The cook at a barbecue smoker needs a surface in front of the chamber for trays and raw meat. It must wipe clean and never rust.

Datum: the axis of the smoker's drum, radius 305 mm.
- Two 8 mm thick brackets carry it, their outer faces 1,206 mm apart. Their arms run forward to 610 mm, with top edges 93.5 mm and lower edges 119.5 mm below the axis; behind, they run back to the drum.
- Each bracket has two 6.6 mm holes, 340 and 592 mm in front of the axis and 107 mm below it.
- The door's grip hangs down to 5 mm above the axis, 396 mm in front; leave at least 80 mm below it for a hand.
- Load: 150 N anywhere, and a 500 N lean on a corner above a bracket.
- Quantity: 200 a year.

A flat 2 mm sheet, 320 mm wide, would sag over 100 mm under 150 N at mid-span. With its edges folded down 32 mm the same sheet sags about 1 mm and sees 45 Nm / 1,230 mm³ = 37 MPa. So the shelf is a downturned tray, 1,210 x 320 mm, laser cut and folded from brushed 304 stainless, which needs no paint under food.

The folds also hide the brackets' arms. The end walls lie flat against their outer faces and take the four screws, 18 mm below the top. At the rear corners I notch the back wall 14 mm in from each end, so that the arms can pass through to the drum.

The top lies 89 mm below the axis, which leaves 94 mm under the grip. The rear edge, 300 mm in front of the axis, clears the drum by 8 mm. Inside bend radius is 2.5 mm.

The model, in CadQuery:

```python
"""Front shelf. The origin is the middle of its top face, 460 mm in front of the drum's axis and 89 mm below it; x runs along the drum, y toward it and z up."""

import cadquery as cq

BRIGHT, BRIGHT_BEND_R = 2, 2.5  # stainless steel
SCREW_HOLE = 6.6
SHELF_L = 1210
SHELF_W = 320
SHELF_H = 32
SHELF_NOTCH = 14
SHELF_SCREWS, SHELF_SCREW_DROP = (-132, 120), 18
SIDES = (-1, 1)


def folded(plane, across, height, thick, r):
    """Section of folded sheet, open downwards, with its outer face at z = 0."""
    bend = r + thick
    outer = across / 2
    inner = outer - thick
    flat = outer - bend
    return (
        cq.Workplane(plane)
        .moveTo(outer, -height)
        .lineTo(outer, -bend)
        .tangentArcPoint((flat, 0), relative=False)
        .lineTo(-flat, 0)
        .tangentArcPoint((-outer, -bend), relative=False)
        .lineTo(-outer, -height)
        .lineTo(-inner, -height)
        .lineTo(-inner, -bend)
        .tangentArcPoint((-flat, -thick), relative=False)
        .lineTo(flat, -thick)
        .tangentArcPoint((inner, -bend), relative=False)
        .lineTo(inner, -height)
        .close()
    )


def pan(length, width, height, thick, r):
    """Sheet with four flanges folded down from z = 0; the corners close below their reliefs."""
    bend = r + thick
    closed = height - bend - thick
    base = cq.Workplane("XY", origin=(0, 0, -height))
    long_flanges = base.rarray(1, width - thick, 1, 2).rect(length, thick).extrude(closed)
    short_flanges = (
        base.rarray(length - thick, 1, 2, 1)
        .rect(thick, width - 2 * thick - 1)
        .extrude(closed)
    )
    return (
        folded("YZ", width, height, thick, r)
        .extrude(length / 2 - bend, both=True)
        .union(folded("XZ", length, height, thick, r).extrude(width / 2 - bend, both=True))
        .union(long_flanges)
        .union(short_flanges)
    )


notches = (  # the brackets pass here
    cq.Workplane("XY")
    .pushPoints([(s * SHELF_L / 2, SHELF_W / 2) for s in SIDES])
    .box(2 * SHELF_NOTCH, 2 * (BRIGHT + BRIGHT_BEND_R), 2 * SHELF_H)
)

screw_holes = (
    cq.Workplane("YZ")
    .pushPoints([(y, -SHELF_SCREW_DROP) for y in SHELF_SCREWS])
    .circle(SCREW_HOLE / 2)
    .extrude(SHELF_L, both=True)
)

shelf = pan(SHELF_L, SHELF_W, SHELF_H, BRIGHT, BRIGHT_BEND_R).cut(notches).cut(screw_holes)

result = shelf
```
